Keep a toothed belt seated in the grip that ties it to a machine slide.

- The grip is an aluminium block, 22 mm long along the belt and 24 mm high. Datum: its lower edge.
- The 15 mm belt lies from 0.5 to 15.5 mm above the datum, teeth inward in grooves that carry the pull of up to 157 N. Its back stands 0.1 mm proud of the block's face.
- From 16 to 24 mm the block's face is plain and solid.
- The slide sits directly on the block's top, at 24 mm.
- On one axis a rail block lies 3.7 mm in front of the face, and nothing may touch it.
- The belt is fitted on the bench. 1,200 a year.

The grooves carry the pull, so this piece only has to stop the teeth from climbing out. A flat plate does that: 22 mm long like the grip, 23.8 mm high and 3 mm thick. Its top stays 0.2 mm below the slide's seat, so the slide rests on the grip alone.

Thickness is set by the rail block 3.7 mm away: 3 mm leaves 0.7 mm. Screw heads must therefore be flush. Two countersunk M3 screws, 13 mm apart, sit in the solid zone above the belt, 19.5 mm from the lower edge, and none passes through the belt. The 0.1 mm by which the belt stands proud gives a light squeeze.

The outline is laser-cut from 6061 and countersunk in a jig.

CAD program (CadQuery, mm):

```python
"""Belt clamp. The grip's lower edge, the datum, is at Z = 4 and its face at X = 10.3; Y runs along the belt."""

import cadquery as cq

CLEAR = {3: 3.4, 4: 4.5, 5: 5.5, 6: 6.6, 8: 9}
CSK = 2.24  # ISO 10642 head, in diameters
BLOCK_H = 28
ANCHOR_L = 22
ANCHOR_LAND = 10.3
ANCHOR_Z = 4
JAW_T = 3
JAW_SCREWS = (6.5, 23.5)

JAW_SPOTS = [(s * JAW_SCREWS[0], JAW_SCREWS[1]) for s in (-1, 1)]

jaw = (
    cq.Workplane("XY", origin=(ANCHOR_LAND, 0, ANCHOR_Z))
    .box(JAW_T, ANCHOR_L, BLOCK_H - 0.2 - ANCHOR_Z, centered=(False, True, False))
    .faces(">X")
    .workplane(origin=(0, 0, 0))
    .pushPoints(JAW_SPOTS)
    .cskHole(CLEAR[3], CSK * 3, 90)
)

result = jaw
```
